The foot that holds paper down around a drill bit rides on two vertical rods. One carries the spring. This is the other: it keeps the foot from turning and ends its upward travel.

Datum: the foot's top face at rest, on the rod's axis, z up.
- The foot is 6 thick, with a 4.5 mm hole countersunk from below.
- A link to the other rod clamps yours between z = 76 and 86. Its hole is 10 mm.
- A polymer bush, 10.05 mm bore, guides it between z = 146 and 153.
- The drill chuck's underside is at z = 57. The foot must stop 2 mm before touching it.
- A flat aluminium shelf at z = 227 can take the stopping force. Just below it, a flange comes within 6.3 mm of your axis.
- In a bad setting the full 1180 N of the feed cylinder can go through the rod.

It slides up to 60 times a minute, dry, in paper dust. 120 a year.

The length does the stopping. The foot may rise 57 - 2 = 55 mm, and the shelf is at 227 mm, so the rod is 172 mm long and its upper end meets the shelf at that moment. No separate stop is needed.

Brass C360 bar turns easily, doesn't rust and runs dry in a polymer bush. The rod is sawn, turned at both ends and ground to 9.9 mm over its whole length. That leaves 0.15 mm of play in the bush, and 1.4 mm to the flange at the top.

The foot is held by an M4 thread, 12 mm deep, in the lower end. The section there is about 64 mm², and the end faces bear on 61 to 62 mm², so 1180 N along the axis gives about 19 MPa. If the foot is caught only at its fork, the rods bend as well, which is to be tested. The push goes from the foot's face straight into the rod's end, not through the screw.

A 0.5 mm chamfer at the top helps the rod into the bush.

The part in FreeCAD (millimetres):

```python
"""Short presser rod."""

import FreeCAD as App
import Part
from FreeCAD import Vector

pitch = {3: 0.5, 4: 0.7, 5: 0.8, 6: 1, 8: 1.25, 10: 1.5, 12: 1, 16: 1.5, 20: 1}
lead_in = 0.5
shelf_z = 1085
tip_z = 857
presser_lead = 5
chuck_z = 915
rod_d = 10
rod_play = 0.1
rod_tap_l = 12
presser_t = 6
presser_z = tip_z - presser_lead
presser_lift = chuck_z - presser_z - presser_t - 2


def tap(shape, m, depth):
    """A blind thread, and the tap drill's run-on below it."""
    shape = shape.cut(Part.makeCylinder(m / 2, depth))
    return shape.cut(Part.makeCylinder(round(m - pitch[m] + 0.01, 1) / 2, depth + 2 * pitch[m]))


top = shelf_z - presser_lift  # the short rod meets the shelf while the foot is still 2 under the chuck

d, l, c = rod_d - rod_play, top - presser_z - presser_t, lead_in
rod = Part.makeCylinder(d / 2, l - c)
rod = rod.fuse(Part.makeCone(d / 2, d / 2 - c, c, Vector(0, 0, l - c))).removeSplitter()
rod = tap(rod, 4, rod_tap_l)

result = rod
Part.show(result)
```
